The barrel is the middle of a drone-borne vacuum's housing. It joins two end caps, and the air inside is 3 kPa below the outside. Inside, without touching it, runs a clear 32 mm tube, 21.5 mm below the axis. The crew on the ground must see that tube from both sides.

What it has to fit:
- Caps: bores of 90.5 mm, each overlapping the barrel by 18 mm. Their rims stand 168 mm apart.
- Four M3 screws, radial, 8 mm in from the caps' rims and 73° either side of straight down.
- Two clear panes, 1 mm thick, bent to an outside radius of 43.35 mm, 90 mm long and 76° round. They are glued inside, centred 77 mm from the barrel's rear end.

The joints must be airtight but come apart for service. At touchdown the nozzle bends the housing with 8 N m. Outdoor use in sun, ten a year.

168 mm between the rims plus two overlaps makes the barrel 204 mm long. At 90 mm outside it slides into the caps with 0.25 mm of play all round. Printed ASA suits ten a year and stands sunlight.

Load hardly matters. 8 N m over about 9,600 mm³ is 0.8 MPa before the windows are cut, so the 1.6 mm wall is set by printing and handling. The bore of 86.8 mm then fits the panes.

Each end has a groove for a 2.5 mm O-ring, squeezed by 22%. The wall is thickened inward there, so 1.6 mm remains under the groove. The groove's flanks lie at 45° and print upright without support.

The windows are 80 x 44 mm with 4 mm corners, which leaves 5 mm or more of glued edge round each pane. Four bosses inside, 10 mm from the ends, take threaded inserts, so the caps can be removed repeatedly. Their holes go right through and bypass the O-rings, so with plain screws a little air would leak in along the threads, and the joints would not be airtight. The inserts are therefore pressed in hot, so that the plastic closes round them, and the four M3 screws have a nylon patch all round the thread, which seals it inside the insert and still lets the screw out. A screw that has come to turn in easily is replaced.

CAD program (FreeCAD, mm):

```python
"""Barrel. z = 0 is its rear end, z runs forward and x points down. WINDOW_Z, BARREL_Z and FRONT_CAP_Z count from a point 92 mm behind that end."""

import FreeCAD as App
import Part
from FreeCAD import Vector

M3_INSERT = (4, 4)
VACUUM_LENGTH = 344
BARREL_D = 90
SHELL = 1.6
PLAY = 0.25
BARREL_BORE = BARREL_D - 2 * SHELL
REAR_CAP_L = 110
FRONT_CAP_L = 66
CAP_LAP = 18
CAP_SCREW_IN = 8
FRONT_CAP_Z = VACUUM_LENGTH - FRONT_CAP_L
BARREL_Z = REAR_CAP_L - CAP_LAP
BARREL_L = FRONT_CAP_Z + CAP_LAP - BARREL_Z
SCREW_BOSS_D = 9
SCREW_BOSS_H = 4
GLAND = 1.95
GROOVE_FLOOR = 1.3
BARREL_SEAL_IN = 4.3
WINDOW_Z, WINDOW_L, WINDOW_W, WINDOW_CORNER, WINDOW_ANGLE = 169, 80, 44, 4, 73  # the angle is from straight down
SIDES = [side * WINDOW_ANGLE for side in (-1, 1)]  # turned by these about z, x points out through each window
ORIGIN, X, Z = Vector(0, 0, 0), Vector(1, 0, 0), Vector(0, 0, 1)


def revolved(points):
    """The solid that a closed profile of (radius, z) points sweeps around the z axis."""
    corners = [Vector(r, 0, z) for r, z in points]
    return Part.Face(Part.makePolygon(corners + corners[:1])).revolve(ORIGIN, Z, 360)


def seal_groove(face, outward, z):
    """The groove of an O-ring that seals on the radius `face`, which lies outward (1) or inward (-1) of it."""
    root = face - outward * GLAND
    floor = GROOVE_FLOOR / 2
    mouth = floor + GLAND
    return revolved([(root, z - floor), (face, z - mouth), (face, z + mouth), (root, z + floor)])


outside, bore, band = BARREL_D / 2, BARREL_BORE / 2, BARREL_D / 2 + PLAY - GLAND - SHELL
end = [(bore, 2 * BARREL_SEAL_IN + 2), (band, 2 * BARREL_SEAL_IN - 1), (band, bore - band), (bore, 0), (outside - 0.4, 0), (outside, 0.4)]  # thickened under its O-ring
barrel = revolved(end + [(r, BARREL_L - z) for r, z in reversed(end)])

bosses, cuts = [], []
boss_top = BARREL_D / 2 - 1
for side in SIDES:
    for z in (CAP_LAP - CAP_SCREW_IN, BARREL_L - CAP_LAP + CAP_SCREW_IN):
        boss = Part.makeCone(SCREW_BOSS_D / 3, SCREW_BOSS_D / 3 + SCREW_BOSS_H + 1, SCREW_BOSS_H + 1, Vector(boss_top - SCREW_BOSS_H - 1, 0, z), X)
        bosses.append(boss.rotated(ORIGIN, Z, side))
        hole = Part.makeCylinder(M3_INSERT[0] / 2, 4 * SCREW_BOSS_H, Vector(boss_top - 2 * SCREW_BOSS_H, 0, z), X)
        cuts.append(hole.rotated(ORIGIN, Z, side))  # right through; the nylon patch on the screw seals it

for z in (BARREL_SEAL_IN, BARREL_L - BARREL_SEAL_IN):
    cuts.append(seal_groove(outside + PLAY, 1, z))

window = Part.makeBox(BARREL_D / 3, WINDOW_W, WINDOW_L, Vector(BARREL_D / 3, -WINDOW_W / 2, WINDOW_Z - BARREL_Z - WINDOW_L / 2))
window = window.makeFillet(WINDOW_CORNER, [e for e in window.Edges if e.BoundBox.XLength > 1])
for side in SIDES:
    cuts.append(window.rotated(ORIGIN, Z, side))

barrel = barrel.fuse(bosses)
for tool in cuts:
    barrel = barrel.cut(tool)

result = barrel.removeSplitter()
Part.show(result)
```
